A robot's cables enter through a cast connector box on the floor behind it. A fitter reaches the cable clamps and the earth screw through an opening in the box's top, which this part closes.

- Opening: 150 x 226 mm with 8 mm corners. Its centre is the datum.
- The top is milled flat and 8 mm thick. It has six M5 threads, at 84 mm either side of the centre along the short way, and at 0 and ±122 mm along the long way.
- The flat top ends 104 mm from the centre on the nearest short-way side and 166 mm on the nearest long-way side.
- Someone may lean on it with 200 N.
- Clean room, wiped down often; opened only for service.
- 150 a year.

This only has to cover a hole and stay flat, so it is a plain plate, laser-cut from DC01 steel and painted dark grey.

At 184 x 260 mm it overlaps the opening by 17 mm all round. That puts the screws 9 mm outside the opening and 8 mm inside the plate's edge, and keeps the plate within the milled top.

It is 3 mm thick. With 200 N in the middle of the 150 x 226 mm span it sags by a little over 0.1 mm, so it needs no folded rim or rib. An M5 x 10 screw then has 7 mm of thread in the 8 mm wall and does not reach through to the cables.

The six holes are 5.5 mm. The corners have a 4 mm radius, and the edges are tumbled before painting so that they neither cut a wiping cloth nor shed paint. There is no gasket, and a bare joint with screws up to 168 mm apart keeps out neither fine dust nor the liquid that wiping leaves along its edge. So the lid goes on over a bead of silicone-free sealant, laid between the opening and the screws, with thread locker on the screws, as their holes go through the wall. Both are renewed at each service. Even then the joint is not meant for a jet.

The model, in build123d:

```python
"""Box lid, drawn where it lies on the robot: the opening's centre is at x = -552, y = -66, and the box's milled top at z = 202. The short way runs along x."""

import functools
import math
from typing import NamedTuple
from build123d import *

BOX_TOP = 202
PLATE = 3
PITCH = {3: 0.5, 4: 0.7, 5: 0.8, 6: 1, 8: 1.25, 10: 1.5, 12: 1.75, 16: 2, 20: 2.5, 40: 1.5}
CLEARANCE = {3: 3.4, 4: 4.5, 5: 5.5, 6: 6.6, 8: 9, 10: 11, 12: 13.5, 16: 17.5}
HEAD = {3: 5.5, 4: 7, 5: 8.5, 6: 10, 8: 13, 10: 16, 12: 18, 16: 24}
X, Y, Z = Vector(1, 0, 0), Vector(0, 1, 0), Vector(0, 0, 1)
CUT = Mode.SUBTRACT


def facing(at, out, turn=0):
    """The place at a point whose z looks along out."""
    return Plane(at, Y if abs(out.X) > 0.999 else X - out * out.X, out).location * Rot(0, 0, turn)


def level(z):
    return Plane.XY.offset(z)


def polar(r, angle, z=0):
    return Vector(r * math.cos(math.radians(angle)), r * math.sin(math.radians(angle)), z)


def point(place, *at):
    return (place * Pos(*at)).position


def way(place, along):
    return point(place, along) - place.position


def outline(*corners):
    """A face through corners (x, y) or (x, y, radius)."""
    spots, edges, ends = [Vector(c[0], c[1]) for c in corners], [], []
    for k, corner in enumerate(corners):
        here = spots[k]
        if len(corner) < 3:
            ends.append((here, here))
            continue
        back, on = (spots[k - 1] - here).normalized(), (spots[(k + 1) % len(spots)] - here).normalized()
        reach = corner[2] / math.tan(math.radians(back.get_angle(on)) / 2)
        ends.append((here + back * reach, here + on * reach))
        edges.append(Edge.make_tangent_arc(ends[-1][0], -back, ends[-1][1]))
    edges += [Edge.make_line(ends[k - 1][1], ends[k][0]) for k in range(len(ends)) if (ends[k - 1][1] - ends[k][0]).length > 1e-6]
    face = Face(Wire(edges))
    return face if face.normal_at().Z > 0 else -face


def oblong(x0, x1, y0, y1, radius=0):
    return outline(*[(x, y, radius) if radius else (x, y) for x, y in ((x0, y0), (x1, y0), (x1, y1), (x0, y1))])


def polygon(flats, sides=6):
    return outline(*[tuple(polar(flats / 2 / math.cos(math.pi / sides), 360 * (k + 0.5) / sides))[:2] for k in range(sides)])


def spun(profile, at=(0, 0, 0), along=Z):
    """A profile of (radius, height) revolved about an axis."""
    return facing(at, along) * Solid.revolve(Plane.XZ * outline(*profile), 360, Axis.Z)


class Hole(NamedTuple):
    """Drilled, tapped or reamed, from a mouth that looks along out."""

    at: Vector
    out: Vector
    d: float
    depth: float
    kind: str = "drilled"
    blind: bool = False
    fine: float = 0

    def pitch(self):
        return self.fine or PITCH[self.d]

    def drill(self):
        """The drill's diameter, and how deep that goes."""
        if self.kind == "tapped":
            return round(self.d - self.pitch(), 2), self.depth + 3 * self.pitch() * self.blind
        return (self.d - 0.2, self.depth + 0.5 * self.blind) if self.kind == "reamed" else (self.d, self.depth)

    def solid(self):
        d, depth = self.drill()
        end = [(d / 2, self.depth), (d / 2, depth)] if depth > self.depth else []
        profile = [(0, -1), (self.d / 2, -1), (self.d / 2, self.depth), *end, (0, depth + 0.3 * d * self.blind)]
        return spun(profile, self.at, -self.out)


class Seat(NamedTuple):
    """A milled or bored recess with a lead-in; cored is the hole that is there before."""

    at: Vector
    out: Vector
    d: float
    depth: float
    lead: float = 0
    cored: float = 0

    def solid(self):
        r = self.d / 2
        mouth = [(r + self.lead, 0), (r, self.lead)] if self.lead else [(r, 0)]
        return spun([(0, 0), *mouth, (r, self.depth), (0, self.depth)], self.at, -self.out)


class Flat(NamedTuple):
    """A face milled down from the stock that stands over it."""

    face: Face
    out: Vector
    stock: float = 4

    def solid(self):
        return Solid.extrude(self.face, self.out * self.stock)


class Screws(NamedTuple):
    """Like screws: the points under their heads, the way the heads look, and how much they clamp."""

    d: int
    length: float
    seats: list
    out: Vector
    grip: float
    standard: str = "ISO4762"
    washer: tuple = ()

    def on(self, place):
        """The same screws, as the piece at that place has them."""
        back = place.inverse()
        return self._replace(seats=[point(back, Vector(s)) for s in self.seats], out=way(back, self.out))

    def over(self, washer):
        """The same screws, each raised on a washer."""
        return self._replace(seats=[Vector(s) + self.out * washer[2] for s in self.seats], grip=self.grip + washer[2], washer=washer)

    def clear_from_joint(self, flange):
        """The holes through the flange under the heads, drilled from its other face."""
        return [Hole(hole.at - self.out * flange, -self.out, hole.d, flange + 1) for hole in self.clear()]

    def clear(self, sunk=0):
        _, washer_d, under = self.washer or (0, 0, 0)
        bearing_d = max(washer_d, HEAD[self.d] + (self.d >= 10))
        floors = [Vector(s) - self.out * under for s in self.seats]
        holes = [Hole(s, self.out, CLEARANCE[self.d], self.grip - under + 1) for s in floors]
        return holes + [Seat(s + self.out * sunk, self.out, bearing_d + 1, sunk) for s in floors if sunk]

    def tapped(self, through=0):
        depth = through + 1 if through else self.length - self.grip + 2 * PITCH[self.d]
        return [Hole(Vector(s) - self.out * self.grip, self.out, self.d, depth, "tapped", not through) for s in self.seats]

    def placed(self, link=Location()):
        return [link * facing(s, self.out) * make_screw(self.standard, self.d, self.length) for s in self.seats]


def machine(cuts):
    for kind in (Flat, Seat, Hole):
        if tools := [cut.solid() for cut in cuts if isinstance(cut, kind)]:
            add(tools, mode=CUT)


BOX_LID = (-644, -460, -196, 64)


def inset(sides, by):
    return sides[0] + by, sides[1] - by, sides[2] + by, sides[3] - by


LID_SCREWS = Screws(5, 10, [(x, y, BOX_TOP + PLATE) for x in inset(BOX_LID, 8)[:2] for y in (-188, -66, 56)], Z, PLATE)


def turned(profile, grooves=()):
    revolve(Plane.XZ * outline(*profile), Axis.Z)
    for floor, mouth, z0, z1 in grooves:
        revolve(Plane.XZ * oblong(min(floor, mouth), max(floor, mouth), z0, z1), Axis.Z, mode=CUT)


@functools.cache
def make_screw(standard, d, length):
    head, height, key = (HEAD[d] / 2, d, 0.8 * d) if standard == "ISO4762" else (0.9 * d, 0.55 * d, 0.62 * d)
    crown = [(head, height * 0.9), (head - 0.1 * d, height)] if standard == "ISO4762" else [(head, height * 0.2), (head * 0.8, height * 0.7), (head * 0.5, height)]
    with BuildPart() as screw:
        turned([(0, -length), (d * 0.42, -length), (d / 2, d * 0.08 - length), (d / 2, 0), (head, 0), *crown, (0, height)])
        extrude(level(height) * polygon(key), -height * 0.6, mode=CUT)
    return screw.part


# It goes on over a bead of silicone-free sealant between the opening and the screws, which get thread locker
face = level(BOX_TOP) * oblong(*BOX_LID, 4)
thickness = PLATE
holes = LID_SCREWS.clear()

with BuildPart() as sheet:
    extrude(face, thickness)
    machine(holes)

result = sheet.part
```
